In the gearbox of a walking toy, this gear takes the drive from a 10-tooth pinion 11.0 mm away and passes it to a 36-tooth wheel 11.5 mm away. Teeth are module 0.5, 20 degrees. All pinions in the train are shifted out by 0.35 module and all wheels in by as much.

It is pressed on a 2 mm shaft, up to a collar. From the collar's face, along the shaft:
- driving pinion: 2.2 to 4.9 mm
- the wheel beside that pinion, tip radius 7.8 mm: 0 to 2.2 mm
- driven wheel: 5.9 to 8.1 mm
- driven wheel's hub, radius 2.4 mm: 3.5 to 5.9 mm
- a bearing's face: 8.9 mm

When the clutch slips, the driven wheel takes 60 mN m. Speed is about 230 rpm, in grease. Make 100,000 a year.

The two centre distances settle the teeth: 34 on the wheel and 10 on the pinion. I mould both in one piece of acetal, so the torque passes inside the gear and the shaft only carries it.

The wheel lies from 2.6 to 4.6 mm, within the width of its driver. Its tip radius of 8.83 mm passes the driven wheel's hub with 0.3 mm to spare. Between wheel and collar the neighbouring wheel leaves a radius of only 3.2 mm, so a plain hub 4.2 mm across fills that stretch and seats on the collar.

The pinion runs on to 8.5 mm, past the driven wheel on both sides, and stops 0.4 mm short of the bearing. Its teeth carry 60 / 9 = 6.7 N. Over a face of 2.2 mm, with a form factor of 0.25, that is about 24 MPa, well within acetal's strength. The bore is 1.94 mm, led in at the collar's end.

CAD program (CadQuery, mm):

```python
"""Third gear, about z. The shaft's collar has its face at z = -6.5, and the brief's places run up from there."""

import math
import cadquery as cq


def toward(start, distance, angle):
    return (start[0] + distance * math.cos(math.radians(angle)), start[1] + distance * math.sin(math.radians(angle)))


FINE_DRAFT = 0.6
LEAD_IN = 0.3
MODULE = 0.5
SHIFT = 0.35
BACKLASH = 0.1
PRESSURE = 20
PINION_TEETH = 10
THIRD_TEETH = 34
CROWN_X = (-6.5, -3.9, -2.7, -1.7)
THIRD_X = (-3.9, -1.9, 2)
GEAR_HUB_D = 4.2
SHAFT = (2, 17)
PRESS = 0.06


def turned(profile):
    """A body of revolution about z from points (radius, z)."""
    return cq.Workplane("XZ").polyline(profile).close().revolve(360, (0, 0, 0), (0, 1, 0))


def spur(teeth, z0, z1):
    """Involute teeth, the first on +x. Pinions are shifted out and wheels in, so that the centre distances stay standard."""
    shift, angle, pitch = SHIFT * (1 if teeth < 17 else -1), math.radians(PRESSURE), MODULE * teeth / 2
    base, root = pitch * math.cos(angle), pitch + MODULE * (shift - 1.25)
    tip = pitch + MODULE * min(1 + shift, 1.3)
    thickness = MODULE * (math.pi / 2 + 2 * shift * math.tan(angle)) - BACKLASH / 2
    middle = (base + tip) / 2

    def flank(r, k, way):
        lean = math.acos(min(base / r, 1))
        return toward((0, 0), r,
                      360 * k / teeth + way * math.degrees(thickness / 2 / pitch + math.tan(angle) - angle - math.tan(lean) + lean))

    outline = cq.Workplane("XY", origin=(0, 0, z0)).moveTo(*flank(root, 0, -1))
    for k in range(teeth):
        if k:
            outline = outline.lineTo(*flank(root, k, -1))
        outline = (
            outline.lineTo(*flank(base, k, -1))
            .threePointArc(flank(middle, k, -1), flank(tip, k, -1))
            .lineTo(*flank(tip, k, 1))
            .threePointArc(flank(middle, k, 1), flank(base, k, 1))
            .lineTo(*flank(root, k, 1))
        )
    return outline.close().extrude(z1 - z0)


teeth = THIRD_TEETH
faces = THIRD_X

# a hub that reaches the shaft's collar
collar = CROWN_X[0]
hub_r = GEAR_HUB_D / 2
hub_end_r = hub_r - (faces[0] - collar) * math.tan(math.radians(FINE_DRAFT))
hub = turned([(0, collar), (hub_end_r, collar), (hub_r, faces[0]), (0, faces[0])])

# the pressed bore, with a lead-in at its mouth
r = (SHAFT[0] - PRESS) / 2
bore = turned([
    (0, collar - 0.05),
    (r + LEAD_IN + 0.05, collar - 0.05),
    (r, collar + LEAD_IN),
    (r, collar + 20),
    (0, collar + 20),
])

result = (
    spur(teeth, *faces[:2])
    .union(spur(PINION_TEETH, *faces[1:]))
    .union(hub)
    .cut(bore)
)
```
